One gear in our wind-up toy passes the spring's drive on to the legs and to the faster gears. This is the shaft it turns with.

The shaft runs in two steel plates, 0.6 mm thick, with 2.0 mm holes; their inner faces are 15 mm apart. Measured from the inner face of the far plate, the gear must sit between 6.2 and 8.5 mm. It is moulded in nylon (PA6); its bore is 2.36 mm with a small lead-in at each end, and it is pushed on from the far end. It must not creep along the shaft.

The teeth load the shaft sideways with up to 10 N at about 100 rpm, with a drop of oil in the holes. Some end float is needed so that the plates cannot pinch it. Annual need: 30,000.

Steel pivots in punched steel holes are enough at 100 rpm with oil, so the shaft needs no bushes. I head it from C10C wire: both pivots are reduced and the collar is upset, with almost no scrap.

The body is 2.4 mm, which grips the gear's bore by 0.04 mm. A 3.0 mm collar from 8.5 to 9.3 mm gives the gear a stop, so it is pressed home and needs no gauge.

The pivots are 1.92 mm, for 0.08 mm of play. Their shoulders stand 14.7 mm apart and leave 0.3 mm of end float between the plates. With 10 N near mid-span the bending stress is about 10 x 15.6 / 4 / 1.36 = 29 MPa, so stiffness and strength are ample.

Both ends are chamfered, to find their holes when the second plate is lowered, and stand 2.7 mm outside the plates.

The model, in CadQuery:

```python
"""Idler shaft, along Z. Levels count from midway between the plates; the far plate's inner face is at z = -7.5."""

import cadquery as cq

MAIN_LEVEL, MAIN_WIDTH = -1.3, 2.3
INSIDE = 7.5  # from the middle of the frame to each plate
END_FLOAT, PLAY = 0.3, 0.08
SHOULDER = INSIDE - END_FLOAT / 2
SLOW_HOLE = 2.0
IDLER_BODY = 2.4
IDLER_COLLAR_D = 3.0
COLLAR = 0.8
IDLER_END = 10.8
END_CHAMFER = 0.25

stop = MAIN_LEVEL + MAIN_WIDTH

pivots = (
    cq.Workplane("XY")
    .circle((SLOW_HOLE - PLAY) / 2)
    .extrude(IDLER_END, both=True)
    .faces("<Z or >Z")
    .edges()
    .chamfer(END_CHAMFER)
)
body = cq.Workplane("XY").circle(IDLER_BODY / 2).extrude(SHOULDER, both=True)
collar = cq.Workplane("XY").workplane(offset=stop).circle(IDLER_COLLAR_D / 2).extrude(COLLAR)

result = pivots.union(body).union(collar)
```
